Background: a cable gland on a motor's encoder outlet. When its nut is tightened, this piece has to squeeze a rubber sleeve onto the cable and also grip the jacket against pulling. It is needed 20,000 times a year.

Sizes with the nut tight, from the neck's end face outward:

- Neck: flat end face, 10 mm across.
- Nut: 10.25 mm inside up to 2.4 mm, narrowing to 10.1 mm at 3 mm, then a cone that narrows at 24° to the axis, down to 7.4 mm across.
- Rubber sleeve: 8.5 mm outside, from 0 to 3.9 mm; from 3.2 mm on it tapers to 7.2 mm.
- Cable jacket: 6 mm across, soft; a bite of about a quarter of a millimetre does it no harm.
- Nut torque 0.6 N m; the outlet reaches 96 °C.
- The gland is opened again for cable changes.

The nut only moves along the cable, so its cone has to be turned into an inward grip. A ring of six fingers does this. It is moulded in PA6 without glass, because the fingers must bend at the root and open again at a cable change.

The closed ring is 1.4 mm long and rests on the neck's end. The fingers run on to 5.1 mm, parted by slits 1 mm wide at the root and 1.2 mm at the tip, which give them room to close.

Outside, the fingers follow the nut's 24° cone from 3 mm on. Inside, they narrow from 8.7 mm across at the root to the sleeve's 8.5 mm at the same height, then slope inward over its end and press it on the jacket. The tips close to 5.5 mm, so they bite 0.25 mm into the jacket on each side, over a land 0.4 mm long. The claw is drawn and moulded in this closed shape: the 6 mm jacket springs the tips open by 0.25 mm a side, and the nut shuts them again. Along the slits the inner walls lean 3.5° where the mould's halves shut on each other.

CAD program (CadQuery, mm):

```python
"""Signal claw, as the nut's cone has closed it; z = 0 is the neck's end face."""

from math import radians, tan
import cadquery as cq

shut_off = 3.5  # lean of the walls beside which the halves of a mould meet
neck_d = 11
sleeve_r = 4.25
claw_r, claw_l, claw_ring_l, claw_bend_z, claw_bite, claw_land, fingers, cone_angle = 5.05, 5.1, 1.4, 3, 0.25, 0.4, 6, 24
signal_cable_d = 6


def slope(angle):
    return tan(radians(angle))


def room(profile):
    """The section between the axis and a profile."""
    return cq.Workplane("XZ").polyline([(0, profile[0][1]), *profile, (0, profile[-1][1])]).close()


def claw_room(cable_d):
    """It leans all along the slits, where the mould's halves meet."""
    root_r, bite_r = sleeve_r + (claw_bend_z - claw_ring_l) * slope(shut_off), cable_d / 2 - claw_bite
    return room([
        (root_r + 0.02, 0),
        (root_r, claw_ring_l),
        (sleeve_r, claw_bend_z),
        (bite_r + claw_land * slope(shut_off), claw_l - claw_land),
        (bite_r, claw_l),
    ]).revolve(360, (0, 0, 0), (0, 1, 0))


cable_d = signal_cable_d

knee_r, tip_r = claw_r - 0.04, claw_r - (claw_l - claw_bend_z) * slope(cone_angle)
part = (
    room([(claw_r, 0), (knee_r, claw_bend_z + (claw_r - knee_r) / slope(cone_angle)), (tip_r, claw_l)])
    .revolve(360, (0, 0, 0), (0, 1, 0))
    .cut(claw_room(cable_d))
)

slit = (
    cq.Workplane("XZ")
    .polyline([(-0.5, claw_ring_l), (0.5, claw_ring_l), (0.6, claw_l), (-0.6, claw_l)])
    .close()
    .extrude(neck_d, both=True)
)
for k in range(fingers // 2):
    part = part.cut(slit.rotate((0, 0, 0), (0, 0, 1), 360 * k / fingers))

result = part
```
